- Carries an encoder magnet on the end of a motor shaft and keeps the brake's hub on that shaft.
- Zero is the rear face of the brake's hub, Ø12 with a Ø8 bore. Heights run toward the encoder board.
- Shaft: ends at −0.2 mm, with an M4 thread 7 mm deep. A flat on the shaft carries the brake's torque.
- Brake body: a fixed Ø13 bore surrounds the part up to 6 mm.
- Magnet: Ø6 × 2.5, magnetised across its diameter. Its outer face belongs at 8 mm, 2 mm from the board.
- It turns at 360 rpm in dry air.
- Nothing may shunt the magnet's field.
- A technician must be able to take the brake off without breaking a glued joint.
- Two per unit, 200 a year.

Steel round the magnet would draw its field away from the sensor, so the holder is aluminium 6061-T6, turned and threaded from bar.

It works as a screw. A 6 mm M4 stem enters the shaft, and the Ø11 head presses on the brake's hub. Since the shaft ends 0.2 mm short, the head clamps the hub before it can touch the shaft. A relief 1.5 mm long under the head lets it seat fully.

The head is 8 mm high, which puts the magnet's face where the sensor wants it. The magnet is bonded in a pocket of Ø6.05 × 2.5. Ø11 leaves 1 mm to the brake's bore.

The outer 4 mm is a hexagon, 8 mm across flats, and 2 mm of it stands clear of the brake for a thin spanner. The holder unscrews with its magnet still bonded in.

The part in build123d (millimetres):

```python
"""Magnet holder."""

from dataclasses import dataclass
from build123d import *

LEAD_IN = 0.5  # chamfer on bores, spigots and rims
ROLLER_W = 10
ROLLER_AT = 12.5
RETAINER_T = 2.5
RETAINER_SUNK = 2
FLEX_L = 26.5
SPLINE_T = 6.5
SPLINE_PROUD = 3
SHIELD_T = 6.5
SHIELD_SPIGOT_L = 1.2
STACK_L = 14
WINDING_L = 4
CARRIER_WALL = 4
WINDING_GAP = 0.5
BRAKE_HUB_TOP = 8
MAGNET_D, MAGNET_T = 6, 2.5  # the motor encoder's magnet
HOLDER_D, HOLDER_AF, HOLDER_HEX_L, STEM_D, STEM_L, STEM_RELIEF = 11, 8, 4, 4, 6, 1.5
POST_L = 18
SHIM_AT = ROLLER_AT + ROLLER_W
RETAINER_AT = SHIM_AT - RETAINER_SUNK
FLEX_AT = RETAINER_AT + RETAINER_T
SPLINE_AT = FLEX_AT + FLEX_L - SPLINE_T
SHIELD_AT = SPLINE_AT + SPLINE_T - SPLINE_PROUD
CARRIER_AT = SHIELD_AT + SHIELD_T
STATOR_AT = CARRIER_AT + SHIELD_SPIGOT_L + 0.3
STATOR_L = STACK_L + 2 * WINDING_L
BRAKE_AT = STATOR_AT + STATOR_L + WINDING_GAP + CARRIER_WALL
ENCODER_AT = BRAKE_AT + POST_L
MAGNET_AT = ENCODER_AT - 2 - MAGNET_T
HOLDER_AT = BRAKE_AT + BRAKE_HUB_TOP


@dataclass(frozen=True)
class Turned:
    """Half section of a round piece. Outside and inside run upward as (diameter, z) or (diameter, z, corner radius); a groove is (from diameter, to diameter, z, width)."""

    outside: list
    inside: list = ()
    grooves: list = ()


def half_section(piece):
    inside = piece.inside or [(0, piece.outside[0][1]), (0, piece.outside[-1][1])]
    corners = list(dict.fromkeys([*piece.outside, *reversed(inside)]))
    with BuildSketch(Plane.XZ) as sketch:
        Polygon(*[(c[0] / 2, c[1]) for c in corners], align=None)
        for d, z, radius in (c for c in corners if len(c) == 3):
            fillet(sketch.vertices().sort_by_distance((d / 2, z, 0))[0], radius)
        for mouth, root, z, width in piece.grooves:
            with Locations((min(mouth, root) / 2, z)):
                Rectangle(abs(mouth - root) / 2, width, align=Align.MIN, mode=Mode.SUBTRACT)
    return sketch.sketch


def land(d, z0, z1, below=0, above=0):
    """An outside diameter from z0 to z1, with a chamfer at either end."""
    return [*[(d - 2 * below, z0)] * bool(below), (d, z0 + below), (d, z1 - above), *[(d - 2 * above, z1)] * bool(above)]


def bore(d, z0, z1, below=0, above=0):
    """An inside diameter from z0 to z1, with a chamfer at either end."""
    return [(2 * d - x, z) for x, z in land(d, z0, z1, below, above)]


HOLDER_T = MAGNET_AT + MAGNET_T - HOLDER_AT
MAGNET_HOLDER = Turned(
    [*land(STEM_D, -STEM_L, 0, below=LEAD_IN), *land(HOLDER_D, 0, HOLDER_T, below=0.3)],
    [(0, -STEM_L), (0, HOLDER_T - MAGNET_T), *bore(MAGNET_D + 0.05, HOLDER_T - MAGNET_T, HOLDER_T)],
    [(STEM_D, 3, -STEM_RELIEF, STEM_RELIEF)],
)

with BuildPart() as holder:
    revolve(half_section(MAGNET_HOLDER), Axis.Z)
    with BuildSketch(Plane.XY.offset(HOLDER_T)):
        Circle(HOLDER_D)
        RegularPolygon(HOLDER_AF / 2, 6, major_radius=False, mode=Mode.SUBTRACT)
    extrude(amount=-HOLDER_HEX_L, mode=Mode.SUBTRACT)

result = holder.part
```
